Left half of a toy's gearbox, 200,000 a year. It holds and guards the gears. Datum: the toy's middle plane y = 0, also the case's seam; positions are (x, z).

- Right half: dowels 1.5 by 1.6 at (28.8, 44.4) and (-17.9, 41.8); 2 mm screws at (28.7, 41.2) and (-18.7, 45), reaching y = 5.8.
- Motor: at (-10.3, 45), 12 across, 10 over flats, face at y = 3.6 with a 4 mm boss; pinion 4.2 across, to y = 6.4, plus a 0.5 gate stub.
- Gears: 12.6 across at x = -2.7, 4.9 and 12.5, z = 45, ending at y = 6.4, 4.6 and 2.8. Their fixed 1 mm pins end at y = 7.9, 6.1 and 4.3.
- Output gear: 13.4 across at (20.4, 44), to y = 0.8, on a 2.5 mm shaft.
- Body saddle: holds 4.6 across, y = 9.6 to 11.2, on the shaft's axis.
- Body ribs: hold the lug of the screw at (-18.7, 45) from above and below, 4.2 across, y = 3 to 4.4.
- Room: z = 38.4 to 53. The cell bay closes the space below. Its roof dips between the two cells, to z = 36.7 or less within 1.7 of the datum, and there the output gear reaches down to 37.3.

Load: 8 N per pin.

All axes run along y, so the half is a plain ABS moulding that opens that way, without side cores. The walls are 1.1, but only 0.5 is left between the second and third pins' holes and the room of the gear before each. If all 8 N pressed on that strip, 1 long and 1.4 wide, it would bend at (8 x 1/8)/(1.4 x 0.52²/6) = 16 MPa, which ABS bears.

Each gear has a round room with 0.25 of clearance over the teeth. For the three equal gears the floor lies 0.15 beyond their ends, so the floors step down with them. The case is open below z = 38.6, because the cell bay closes it there and the gears need the height.

The pins sit in blind holes, 1.02 across and 1.4 deep past the floor. Even if one end took all 8 N, the hole would see 8/1.4 = 6 MPa. The motor's face rests on a wall at y = 3.6, and beyond its pinion 0.65 is free for the gate's stub.

For the shaft, a tube runs out to a 4.6 mm spigot that lies in the body's saddle. The bore is 2.6 and bears only over its last 2.8 mm. Lugs take the screws, and two holes fit the dowels.

A web joins the lug at (-18.7, 45) to the motor's wall, from the seam to y = 4.7. Without it, the lug would stand up to 0.08 off that wall from y = 1.3 to 4.7, and mould steel that thin would break. The web is as wide as the lug, 4.2, so it leaves no narrow groove beside it and still fits between the body's ribs.

CAD program (FreeCAD, mm):

```python
"""Left gear case."""

import math
import FreeCAD as App
import Part
from FreeCAD import Vector

DRAFT = 0.7
LEAD_IN = 0.3
GATE_STUB = 0.5
PILOT_D = 1.6
MODULE, PINION_TEETH, WHEEL_TEETH, OUTPUT_TEETH, COMPOUND_GEARS = 0.4, 8, 30, 32, 3
PINION_TIP_R = 2.12
WHEEL_ADDENDUM = 0.3
CRANK_X, CRANK_Z, TRAIN_Z = 20.4, 44, 45
STAGE, LAST_STAGE = (MODULE * (PINION_TEETH + teeth) / 2 for teeth in (WHEEL_TEETH, OUTPUT_TEETH))
MOTOR_X = CRANK_X - math.sqrt(LAST_STAGE**2 - (TRAIN_Z - CRANK_Z) ** 2) - COMPOUND_GEARS * STAGE
PINION_LONG, GEAR_FACE, GEAR_HUB, GEAR_STEP, FIRST_Y, END_PLAY = 3.4, 1.4, 0.2, 1.8, 1.4, 0.15
GEAR_LONG = PINION_LONG + GEAR_FACE + GEAR_HUB
GEARS = [(MOTOR_X + (k + 1) * STAGE, FIRST_Y - k * GEAR_STEP) for k in range(COMPOUND_GEARS)]  # x, and y of the pinion's end
GEAR_PIN_D, GEAR_PIN_LONG = 1, 8
GEAR_PINS = [(x, y - (GEAR_PIN_LONG - GEAR_LONG) / 2) for x, y in GEARS]
MOTOR_D = 12
MOTOR_FLATS = 10
MOTOR_FACE_Y = 3.6
CASE_WALL, CASE_BOTTOM_Z = 1.1, 38.6
CASE_SCREWS, CASE_LUG, CASE_LUG_D = [(28.7, 41.2), (MOTOR_X - 8.4, TRAIN_Z)], 6, 4.2
CASE_DOWELS, DOWEL_D, DOWEL_LONG = [(28.8, 44.4), (MOTOR_X - 7.6, TRAIN_Z - 3.2)], 1.5, 1.6
OUTPUT_HUB_Y = -2.5
CLUTCH_FITTED = 4
SHAFT_COLLAR_D, SHAFT_COLLAR_Y = 4, (OUTPUT_HUB_Y - CLUTCH_FITTED - 0.8, OUTPUT_HUB_Y - CLUTCH_FITTED)
SHAFT_D = 2.5
TUBE_D = 6.5
TUBE_Y = 9.5
SPIGOT_D = 4.6
SPIGOT_Y = 11.3


def tan(degrees):
    return math.tan(math.radians(degrees))


def rib(x, y, z):
    """A rib or pocket between these limits, that grows by its draft from the first y down to the second."""
    (x0, x1), (top, bottom), (z0, z1) = x, y, z
    g = (top - bottom) * tan(DRAFT)
    return Part.makeWedge(x0 - g, bottom, z0 - g, z0, x0, x1 + g, top, z1 + g, z1, x1)


def about(middle, size):
    return middle - size / 2, middle + size / 2


GEAR_ROOM = {teeth: MODULE * teeth + 2 * WHEEL_ADDENDUM + 0.5 for teeth in (WHEEL_TEETH, OUTPUT_TEETH)}


def across(x, z, a, b, d, draft=0.0):
    """A round post or bore across the torso, d across at y = a, that grows by its draft toward y = b."""
    start, way, length = Vector(x, a, z), Vector(0, b - a, 0), abs(b - a)
    if draft:
        return Part.makeCone(d / 2, d / 2 + length * tan(draft), length, start, way)
    return Part.makeCylinder(d / 2, length, start, way)


def motor_room(a, b, grow):
    barrel = across(MOTOR_X, TRAIN_Z, a, b, MOTOR_D + 2 * grow, DRAFT)
    return barrel.common(rib(about(MOTOR_X, MOTOR_FLATS + 2 * grow), (a, b), about(TRAIN_Z, 20)))


def drums():
    """The round rooms of the case: x, z, diameter, and the y of the floor, which steps with the gears."""
    floors = [y + GEAR_LONG + END_PLAY for _, y in GEARS]
    rooms = [(x, TRAIN_Z, GEAR_ROOM[WHEEL_TEETH], floor) for (x, _), floor in zip(GEARS, floors)]
    rooms.append((CRANK_X, CRANK_Z, GEAR_ROOM[OUTPUT_TEETH], floors[-1]))
    rooms.append((MOTOR_X, TRAIN_Z, 2 * PINION_TIP_R + 0.6, floors[0] + GATE_STUB))
    return rooms


def case_room():
    """All that is hollow in the gear case. It is open below, where the bay's roof closes it."""
    parts = []
    for x, z, d, floor in drums():
        parts.append(across(x, z, floor, -1, d, DRAFT))
        if x > MOTOR_X:
            parts.append(rib(about(x, 9), (floor, -1), (30, 42)))
    parts.append(motor_room(MOTOR_FACE_Y, -1, 0.03))
    parts.append(rib((MOTOR_X - 3, MOTOR_X + 6), (MOTOR_FACE_Y, -1), (30, 42)))
    parts.append(across(CRANK_X, CRANK_Z, 0.4 - SHAFT_COLLAR_Y[0], -1, SHAFT_COLLAR_D + 0.4, DRAFT))
    parts.append(across(CRANK_X, CRANK_Z, SPIGOT_Y - 2.8, -1, SHAFT_D + 0.5, DRAFT))
    room = parts[0]
    for part in parts[1:]:
        room = room.fuse(part)
    return room.removeSplitter()


wall = 2 * CASE_WALL
ends = [(x, y + GEAR_PIN_LONG) for x, y in GEAR_PINS]

case = motor_room(MOTOR_FACE_Y + CASE_WALL, 0, CASE_WALL + 0.1)
for x, z, d, floor in drums():
    case = case.fuse(across(x, z, floor + CASE_WALL, 0, d + wall, DRAFT))
case = case.removeSplitter()

# the bottom slopes by its draft
below = Part.makePolygon([
    Vector(-80, -10, CASE_BOTTOM_Z - 10 * tan(DRAFT)),
    Vector(-80, 20, CASE_BOTTOM_Z + 20 * tan(DRAFT)),
    Vector(-80, 20, 10),
    Vector(-80, -10, 10),
    Vector(-80, -10, CASE_BOTTOM_Z - 10 * tan(DRAFT)),
])
case = case.cut(Part.Face(below).extrude(Vector(160, 0, 0)))

# the spigot has a lead-in at its tip
spigot = across(CRANK_X, CRANK_Z, SPIGOT_Y, TUBE_Y, SPIGOT_D)
tip = [e for e in spigot.Edges if e.BoundBox.YMin > SPIGOT_Y - 0.01]
spigot = spigot.makeChamfer(LEAD_IN, tip)

posts = [across(CRANK_X, CRANK_Z, TUBE_Y, 1, TUBE_D, DRAFT), spigot]
posts += [across(x, z, CASE_LUG, 0, CASE_LUG_D, DRAFT) for x, z in CASE_SCREWS]
# a web from the rear lug to the motor's wall, as the gap between them is too thin for mould steel
posts.append(rib((CASE_SCREWS[1][0], MOTOR_X - (MOTOR_FLATS + CASE_WALL) / 2), (MOTOR_FACE_Y + CASE_WALL, 0), about(TRAIN_Z, CASE_LUG_D)))
posts += [across(x, z, DOWEL_LONG + 1.2, 0, DOWEL_D + 2) for x, z in CASE_DOWELS]
posts += [across(x, TRAIN_Z, y + 1, y - 1, 3) for x, y in ends]
for post in posts:
    case = case.fuse(post)
case = case.removeSplitter()

case = case.cut(case_room())
holes = [across(x, z, 0, DOWEL_LONG + 0.2, DOWEL_D + 0.1) for x, z in CASE_DOWELS]
holes += [across(x, TRAIN_Z, y + 0.05, y - 6, GEAR_PIN_D + 0.02) for x, y in ends]
holes.append(across(CRANK_X, CRANK_Z, 0, 12, SHAFT_D + 0.1))
holes += [across(x, z, 0, 7, PILOT_D - 0.04, DRAFT) for x, z in CASE_SCREWS]
for hole in holes:
    case = case.cut(hole)

result = case.removeSplitter()
Part.show(result)
```
